The visible blue "sea" under a display model, on which the model's post stands.

- It covers a flat, continuous wooden base and reaches the inner edge of a rebate, 1,280 mm square.
- Elastic transfer tape holds it down on the wood and gives as it grows and shrinks.
- A clear cover stands loose round it, 1,284 mm square inside, and must never be touched by it.
- From the floor's middle, with y toward the bow: the post's foot, 150 x 120 mm, is centred at (0, -120). Four M6 screws pass down into the base there, on 120 mm across by 90 mm along.
- A screw eye of 3 mm wire enters the wood at (0, 590).
- Indoors, 10 to 35 °C, assembled at 20 °C.
- Even colour, with no paint to scratch when staff reach in.
- Three a year.

The wood supports this piece everywhere, so it has only to look right and lie flat. Acrylic coloured through does that without paint, and 3 mm is enough with no span to bridge. One laser cut gives the outline and every hole.

The sheet is 1,280 mm square, which leaves 2 mm to the cover on each side. The post's screws hold it 120 mm behind its middle, so the far edge is 760 mm away. From 20 to 35 °C that edge moves 70 x 10⁻⁶ x 760 x 15 = 0.8 mm, inside the gap. That leaves 1.2 mm, and nothing centres the loose cover, so it must be centred to within 1 mm each time it is set down, or the warm edge can touch it.

The four screw holes are 8.5 mm for M6, so the screws do not bear on the brittle edge of a hole. The eye gets 7 mm round its 3 mm wire for the same reason, which gives 2 mm a side. The eye stands 710 mm from the post, where the sheet moves 70 x 10⁻⁶ x 710 x 15 = 0.75 mm by 35 °C. In a 4.5 mm hole that would take up the whole 0.75 mm on that side of the wire. The 7 mm hole keeps 1.25 mm for damp, which also swells acrylic, and for an eye set slightly off. The corners have a 2 mm radius, which takes off their points.

CAD program (build123d, mm):

```python
"""Floor."""

from build123d import *

BASE, BASE_Y = 1280, 120  # its side, and its middle ahead of the post
FLOOR_T, FLOOR_R = 3, 2
ANCHOR_Y = 710
TEE_NUT_HOLE = 8.5
EYE_HOLE = 7  # 2 a side round the eye's wire, as the sheet grows from the post
PLATE_HOLES = (120, 90)


def grid(size):
    """The four corners of a hole pattern."""
    return [(i * size[0] / 2, j * size[1] / 2) for i, j in ((-1, -1), (1, -1), (1, 1), (-1, 1))]


def tee_nuts():
    """On the base, from its middle."""
    return [(x, y - BASE_Y) for x, y in grid(PLATE_HOLES)]


with BuildPart() as floor:
    with BuildSketch():
        RectangleRounded(BASE, BASE, FLOOR_R)
        with Locations(*tee_nuts()):
            Circle(TEE_NUT_HOLE / 2, mode=Mode.SUBTRACT)
        with Locations((0, ANCHOR_Y - BASE_Y)):
            Circle(EYE_HOLE / 2, mode=Mode.SUBTRACT)
    extrude(amount=FLOOR_T)

result = floor.part
```
